A small one. The idler roller of a food conveyor turns on two 6201 bearings on a fixed axle. At each end, something must keep the bearing from creeping outward along the axle toward the arm that holds it.

The axle is 12 mm across there. The bearing's face is 6 mm from the arm; its inner ring is 18.4 mm across, and the seal starts right outside that. The axle's ends carry the clamping force between the arms, so this part must not be squeezed. The belt can push the roller sideways with 60 N at most. It gets wet when the belt is cleaned. Twenty a year.

All it does is fill a gap, so it is a ring parted from 16 × 1.5 stainless tube. Tube saves the drilling, and 304 stands the cleaning.

The length is 5.7 mm in a gap of 6. Those 0.3 mm make sure the arm clamps on the axle's end and never on the bearing, while the roller still can't wander noticeably.

The outside, 16 mm, stays within the 18.4 mm inner ring. It therefore touches only the part of the bearing that stands still, and not the seal. The bore is 13 mm, so it drops over the axle without a fit. The end face has 68 mm², and 60 N on that is less than 1 N/mm².

The model, in FreeCAD:

```python
"""Axle ring."""

import FreeCAD as App
import Part
from FreeCAD import Vector

AXLE_RING = (16, 1.5, 5.7)


def round_tube(d, wall, length):
    tube = Part.makeCylinder(d / 2, length)
    return tube.cut(Part.makeCylinder(d / 2 - wall, length))


result = round_tube(*AXLE_RING)
Part.show(result)
```
